We need a roller to carry the returning run of a 152 mm wide conveyor belt. The belt passes straight over it with its V-guide on the upper side, so the load is only belt weight, under 10 N. It runs at up to 10.6 m/min, two shifts a day, with no lubrication.

Measured from the roller's middle and axis:

- The belt's lower face is 12.5 mm above the axis.
- A fixed 6 mm pin at each end carries a 626 bearing, 6 x 19 x 6 mm.
- Each pin stands in a 10 mm hub that ends 69.1 mm from the middle. The flat face behind the hub is 74 mm from the middle. Both distances vary a little with the frame's extruded width.
- A trough-shaped guard surrounds the roller at a radius of 14.5 mm.

Volume is 4,000 a year, for dry indoor use.

The belt's height above the pins sets the diameter at 25 mm, which leaves 2 mm to the guard. The V-guide faces up, so the surface can be a plain cylinder.

I start from 6061-T6 tube with a 17 mm bore and machine only its ends. Each is bored to 18.99 mm, a 0.01 mm press on the bearing, and the tube's own bore leaves a 1 mm shoulder behind it.

The roller is 145 mm long. That supports all but 4 mm of the belt at each edge and stays 1.5 mm from the faces beside it. The hubs are only 138.2 mm apart, so the bearings sit 4 mm inside the ends and the hubs reach in to them.

With the shoulders 62.5 mm from the middle, the bearings' outer faces are 137 mm apart. This gives 0.6 mm of float at each end, so a narrow frame doesn't pinch them. The tube is anodised with the seats masked.

The part in FreeCAD (millimetres):

```python
"""Return roller."""

import FreeCAD as App
import Part
from FreeCAD import Vector

EDGE, LEAD_IN, BEARING_FIT = 0.5, 0.4, 0.01  # chamfer of turned ends and of seats; interference of a pressed ring
ROLLER_BEARING = (6, 19, 6, 10.2)
ROLLER_D, ROLLER_L, ROLLER_BORE, ROLLER_BEARING_X = 25, 145, 17, 62.5
ROLLER_SEAT = ROLLER_BEARING[1] - BEARING_FIT  # M7 for a 626 bearing


def turned(profile):
    """Revolves (radius, z) points about z."""
    points = [Vector(r, 0, z) for r, z in profile]
    face = Part.Face(Part.makePolygon(points + points[:1]))
    return face.revolve(Vector(0, 0, 0), Vector(0, 0, 1), 360)


def roller_seat(mouth, floor, bore):
    """A 626 bearing's seat from its lead-in to its shoulder."""
    r = ROLLER_SEAT / 2
    return [(r + LEAD_IN, mouth), (r, mouth - LEAD_IN), (r, floor), (bore / 2, floor)]


d = ROLLER_D
bore = ROLLER_BORE
length = ROLLER_L
shoulder = ROLLER_BEARING_X

r, end = d / 2, length / 2
half = [(r, end - EDGE), (r - EDGE, end), *roller_seat(end, shoulder, bore)]
piece = turned(half + [(r, -z) for r, z in reversed(half)])

result = piece
Part.show(result)
```
